- Holds a flat electric motor on a toy car and keeps its shaft true to a gear train.
- Datum: the motor's axis, and the flat face of the plate that the part is screwed to.
- Plate: M2 screws 17.5 mm to each side of the axis, which also locate the part.
- Motor: steel can 24.4 mm across and 12.3 mm long, its front 16.5 mm from the plate; a centring nose 6.2 mm across and 1.5 mm high; an M1.6 hole 8 mm above the axis, tapped 1.6 mm deep, for a 3 mm screw.
- Two 1 mm leads leave the motor's rear, on the plate's side, and go out at the top.
- A 2 mm shaft runs parallel, 16.1 mm from the axis. A gear turns 19.5 mm from the plate.
- Torque: 0.7 mN m. 20,000 a year, from two-part moulds without slides.

A cup, open towards the plate, does this in one ABS moulding. The motor slides in from the mouth and its nose finds a 6.25 mm hole in the floor, with 0.05 mm of play.

The floor is 1.5 mm thick. That matches the nose's height and leaves the 3 mm screw 1.5 mm of thread, just short of the tapped hole's bottom.

The bore is 24.6 mm at the floor and widens by 0.6 degrees a side. The outside tapers with it, so the wall stays about 1.2 mm. At 27.4 mm across, the cup clears the parallel shaft by 1.4 mm.

Two ears, 2 mm thick, carry close 2.05 mm holes that turn the M2 screws into dowels. The leads leave through a notch, 2.5 mm deep, cut into the mouth's edge so that the core can form it without a slide.

The part in build123d (millimetres):

```python
"""Motor cup. The plate's face is z = 0, the motor's axis is the z axis, and up on the car is -y."""

from math import radians, tan
from build123d import *

pitch = 5
close_hole = 2.05  # in gear plate and motor cup, where the M2 screws are the dowels too
lead_in = 0.3
draft = 1
edge_r = 0.4
cup_d, cup_length, cup_round = 27.4, 18, 1
cup_floor, cup_draft = 1.5, 0.6
cup_parting = 0.6  # above the mouth's round edge
cup_bore = 24.6  # at the floor; takes a 300-size can of 24.4
ear_span, ear_r, ear_thick = 7 * pitch, 2.7, 2
notch_r, notch_deep = 2.8, 2.5
nose_hole = 6.25  # centres the motor's nose with 0.05 of play
small_screw_hole = 1.8  # passes M1.6 (ISO 273, medium)
motor_screw_r = 8


def bore(d, bottom, top, lower=0, upper=0):
    """A hole along z, with a lead-in of that size at its lower and its upper end."""
    r = d / 2
    foot = [(r + lower, bottom), (r, bottom + lower)] if lower else [(r, bottom)]
    head = [(r, top - upper), (r + upper, top)] if upper else [(r, top)]
    with BuildPart() as hole:
        with BuildSketch(Plane.XZ):
            Polygon((0, bottom), *foot, *head, (0, top), align=None)
        revolve(axis=Axis.Z)
    return hole.part


def cup_outside():
    """The motor cup before it is hollowed: its mouth and its ears lie on z = 0."""
    with BuildPart() as cup:
        with BuildSketch(Plane.XY.offset(cup_parting)) as barrel:
            Circle(cup_d / 2)
        extrude(amount=cup_length - cup_parting, taper=cup_draft)
        extrude(barrel.sketch, amount=-cup_parting)
        fillet(cup.edges().sort_by(Axis.Z)[-1], cup_round)
        fillet(cup.edges().sort_by(Axis.Z)[0], edge_r)
        with BuildSketch(Plane.XY.offset(cup_parting)) as ears:
            SlotCenterToCenter(ear_span, 2 * ear_r)
        extrude(amount=ear_thick - cup_parting, taper=draft)
        extrude(ears.sketch, amount=-cup_parting)
    return cup.part


depth = cup_length - cup_floor
mouth_r = cup_bore / 2 + depth * tan(radians(cup_draft))
with BuildPart() as cup:
    add(cup_outside())
    with BuildSketch(Plane.XZ) as room:
        Polygon((0, 0), (mouth_r + lead_in, 0), (mouth_r, lead_in), (cup_bore / 2, depth), (0, depth), align=None)
        fillet(room.vertices().group_by(Axis.Y)[-1].sort_by(Axis.X)[-1], edge_r)
    revolve(axis=Axis.Z, mode=Mode.SUBTRACT)
    add(bore(nose_hole, depth, cup_length, lead_in), mode=Mode.SUBTRACT)
    with Locations((0, -motor_screw_r)):
        Hole(small_screw_hole / 2)
    with GridLocations(ear_span, 0, 2, 1):
        add(bore(close_hole, 0, ear_thick, lead_in), mode=Mode.SUBTRACT)
    with Locations((0, -cup_d / 2, notch_deep - notch_r)):  # the notch for the leads
        Cylinder(notch_r, cup_d / 2, rotation=(90, 0, 90), mode=Mode.SUBTRACT)

result = cup.part
```
